- Closes the upper end of an electric leg, where a chromed rod slides out. It keeps grease in and dirt and water out.
- Seat: a recess in the leg's end cap, Ø70 and 1.5 mm deep, with four M4 threads on Ø59. Heights run from the recess's floor.
- Rod: Ø39.95 mm, sliding at up to 500 mm/s and turning a little. A bush in the cap guides it.
- Seals to be held: a U-cup, 40 × 50 × 7 mm, on the inside, and a wiper, Ø48 × 5 mm with a lip that rises to 6.5 mm, on the outside.
- The rod needs grease between the two from a flush M6 nipple, reached from the side.
- No leg load passes through it.
- Make 60 a year.

With no leg load to carry, the two seals and the nipple set the height: 19.5 mm. It is turned from a C45 slug, Ø69.95, so the recess centres it.

The U-cup lies in an Ø50 × 8 mm groove that is open at the bottom. The seal drops in without being folded, and the cap closes the groove. The wiper snaps into an Ø48 × 5 mm groove behind an Ø44 mouth 2 mm deep, through which its lip looks out.

Between them a 4.5 mm land remains, with a bore of 40.4 mm. That clears the rod by 0.225 mm all round, so steel never rubs on chrome. The nipple's thread enters from the side at 10.5 mm, and a 2.5 mm hole leads on through this land, so grease comes out between seal and wiper.

The four M4 heads are sunk 4.5 mm, which leaves the top flat.

The joint with the cap opens into the groove under the U-cup. Left bare, it would let water that creeps in at the rim or down the screw holes get past both seals. So the gland's flat underside, from the groove's chamfer out past the screw holes, gets a thin film of anaerobic flange sealant before it is screwed down. Only 1.65 mm of flat lies between that chamfer and the screw holes: enough for the film, too narrow for an O-ring. Whoever takes the gland off to change the U-cup cleans both faces and renews the film.

CAD program (FreeCAD, mm):

```python
"""Gland. Its nipple greases the rod between seal and wiper.

Heights run from the pin at the leg's lower end; the recess's floor lies at 1040.5.
Fitted with a thin film of anaerobic flange sealant on the flat underside, which keeps water out of the seal's groove.
"""

import FreeCAD as App
import Part
from FreeCAD import Vector
from math import cos, hypot, radians, sin

METRIC = {
    4: dict(pitch=0.7, core=3.3, clear=4.5, head=7, key=3, bore=8),
    5: dict(pitch=0.8, core=4.2, clear=5.5, head=8.5, key=4, bore=9.5),
    6: dict(pitch=1, core=5, clear=6.6, head=10, key=5, bore=11),
    8: dict(pitch=1.25, core=6.8, clear=9, head=13, key=6, bore=15),
    10: dict(pitch=1.5, core=8.5, clear=11, head=16, key=8, bore=18),
    12: dict(pitch=1.75, core=10.2, clear=13.5, head=18, key=10, bore=20),
}
EDGE = 0.6  # lead-in on turned edges
PILOT = 0.05  # play of a centring spigot
GREASE_WAY, NIPPLE_TAP = 2.5, 6  # behind a flush nipple
ROD_D = 40
CAP_TOP = 1042
GLAND_D, GLAND_SINK, GLAND_TOP, GLAND_CIRCLE, GLAND_NIPPLE_Z = 70, 1.5, 1060, 59, 1051
ROD_SEAL = (50, 7)
SEAL_GROOVE = 8
WIPER, WIPER_MOUTH = (48, 5, 6.5), (44, 2)  # diameter, then heights


def ring_of(circle, count, start=0):
    """Places on a bolt circle."""
    return polar(circle, [start + 360 * k / count for k in range(count)])


def polar(circle, angles):
    return [(circle / 2 * cos(radians(a)), circle / 2 * sin(radians(a))) for a in angles]


def on_top(points, z):
    """Places on a face that looks up."""
    return [facing((x, y, z), (0, 0, 1)) for x, y in points]


def facing(point, way):
    return Vector(*point), Vector(*way)


def drilled(shape, places, d, depth):
    return shape.cut([Part.makeCylinder(d / 2, depth, point, -way) for point, way in places])


def tapped(shape, places, size, depth):
    """A thread at its major diameter; a blind one is drilled three pitches deeper."""
    shape = drilled(shape, places, size, depth)
    return drilled(shape, places, METRIC[size]["core"], depth + 3 * METRIC[size]["pitch"])


def counterbored(shape, places, size, depth, sunk):
    shape = drilled(shape, places, METRIC[size]["clear"], depth)
    return drilled(shape, places, METRIC[size]["bore"], sunk)


def chamfered(section):
    """Points (diameter, z) of a turned section; a third number on a point breaks that corner."""
    points = []
    for k, (d, z, *cut) in enumerate(section):
        if not cut:
            points.append((d, z))
            continue
        for other in (section[k - 1], section[(k + 1) % len(section)]):
            share = cut[0] / hypot((other[0] - d) / 2, other[1] - z)
            points.append((d + (other[0] - d) * share, z + (other[1] - z) * share))
    return points


def half_section(section):
    points = [Vector(d / 2, 0, z) for d, z in chamfered(section)]
    return Part.Face(Part.makePolygon(points + points[:1]))


GLAND_HOLES = ring_of(GLAND_CIRCLE, 4, 45)
GLAND_NIPPLE = facing((GLAND_D / 2, 0, GLAND_NIPPLE_Z), (1, 0, 0))
GLAND_Z, GLAND_BORE, WIPER_TOP = CAP_TOP - GLAND_SINK, ROD_D + 0.4, GLAND_TOP - WIPER_MOUTH[1]
WIPER_Z = WIPER_TOP - WIPER[1]
GLAND_SECTION = [(ROD_SEAL[0], GLAND_Z, EDGE), (GLAND_D - PILOT, GLAND_Z, EDGE), (GLAND_D - PILOT, GLAND_TOP, 1), (WIPER_MOUTH[0], GLAND_TOP, EDGE),
                 (WIPER_MOUTH[0], WIPER_TOP), (WIPER[0], WIPER_TOP), (WIPER[0], WIPER_Z), (GLAND_BORE, WIPER_Z),
                 (GLAND_BORE, GLAND_Z + SEAL_GROOVE), (ROD_SEAL[0], GLAND_Z + SEAL_GROOVE)]

gland = half_section(GLAND_SECTION).revolve(Vector(0, 0, 0), Vector(0, 0, 1), 360)
gland = counterbored(gland, on_top(GLAND_HOLES, GLAND_TOP), 4, GLAND_TOP - GLAND_Z, 4.5)
gland = tapped(gland, [GLAND_NIPPLE], 6, NIPPLE_TAP)
gland = drilled(gland, [GLAND_NIPPLE], GREASE_WAY, GLAND_D / 2)

result = gland.removeSplitter()
Part.show(result)
```
